Operators set heat and speed on this panel, which closes a recess in a laminator's plastic cover; 2,000 a year. From the recess's centre (u across, v up, mm, depth from the cover's face), the recess is 48.6 × 111.6 with 5.3 corners, 1.5 deep, ringed by a bead 1.4 wide that stands 1 above the cover's face, open behind over 44 × 107, and a circuit board, its ends resting on the cover's ribs, lies 10.5 deep with 3.2 holes at 0/47, 0/−9.3 and 0/−46. Twelve 9 × 5.5 caps, pressed with a few newtons, come through at u −14.5, 0 and 14.5 on v −2, −16.5, −31 and −45.5 (none at 0/−45.5) and at 14.5/43; nine 5 × 2 light pipes at −12/36, 1.5/36, 15/36, −3/9, 12/9 and, at u −14.5, v 5.5, −9, −23.5 and −38; and a 39 × 19 × 1.5 lens covers figures 36.7 × 14.2 at 0/21.5. Mains wiring lies behind.

Twenty-two openings and three screw posts in one small plate call for injection moulding. Mains wiring lies behind, so the ABS is a flame-retardant grade.

The plate is 48 × 111 mm and 2.5 mm thick, so it stands 1 mm proud of the cover's face, flush with the bead. Its edge overlaps the ledge round the recess by 2 mm. Three posts, 8.8 mm long, reach back to the board. Screws through the board pull the panel back onto the ledge and the board forward onto the ribs: the cover is clamped between the two, and no screw shows in front. The posts end 10.3 mm deep, 0.2 mm short of the ribs, and the board bends by that much to meet them, and grips. With posts level with the ribs, any moulded slightly long would leave the panel loose.

Cap openings are 9.6 × 6.1 mm, which gives 0.3 mm of play all round. The lamp slots are 5 × 2 mm and hold the light pipes by a press fit. The window is 38 × 16.5 mm, a little over the figures. The lens lies in a recess 1.5 mm deep, flush with the face, on the 1 mm that remains. The posts taper for release.

CAD program (CadQuery, mm):

```python
"""Control panel."""

import cadquery as cq

PANEL_SIZE = (48, 111, 5)
PANEL_T = 2.5
REBATE = 1.5
KEY_PITCH, CAP_SIZE, LAMP_SIZE, LENS_SIZE, LENS_T, LENS_V = 14.5, (9, 5.5), (5, 2), (39, 19), 1.5, 21.5
WINDOW = (38, 16.5)
BUTTONS = [(c * KEY_PITCH, -2 - r * KEY_PITCH) for r in range(4) for c in (-1, 0, 1) if (r, c) != (3, 0)] + [(KEY_PITCH, 43)]
LAMPS = [(u, 36) for u in (-12, 1.5, 15)] + [(u, 9) for u in (-3, 12)] + [(u, v + 7.5) for u, v in BUTTONS if u < 0]
POSTS = [(0, 47), (0, -9.3), (0, -46)]
BOARD_DROP = 10.5
POST_DROP = BOARD_DROP - 0.2  # short of the cover's ribs, so that the screws bend the board and clamp the cover

base = cq.Workplane("XY", origin=(0, 0, -REBATE))

keys = (
    base.pushPoints(BUTTONS)
    .rect(CAP_SIZE[0] + 0.6, CAP_SIZE[1] + 0.6)
    .extrude(PANEL_T)
    .edges("|Z")
    .fillet(0.8)
)
lens = (
    cq.Workplane("XY", origin=(0, LENS_V, PANEL_T - REBATE))
    .rect(LENS_SIZE[0] + 0.3, LENS_SIZE[1] + 0.3)
    .extrude(-LENS_T)
)
post = (
    cq.Workplane("XZ")
    .polyline([(1.2, -POST_DROP), (2.9, -POST_DROP), (3.1, -REBATE), (1.1, -REBATE)])
    .close()
    .revolve(360, (0, 0), (0, 1))
)

panel = (
    base.rect(PANEL_SIZE[0], PANEL_SIZE[1])
    .extrude(PANEL_T)
    .edges("|Z")
    .fillet(PANEL_SIZE[2])
    .cut(keys)
    .pushPoints(LAMPS)
    .rect(*LAMP_SIZE)
    .cutThruAll()
    .pushPoints([(0, LENS_V)])
    .rect(*WINDOW)
    .cutThruAll()
    .cut(lens)
)
for u, v in POSTS:
    panel = panel.union(post.translate((u, v, 0)))

result = panel
```
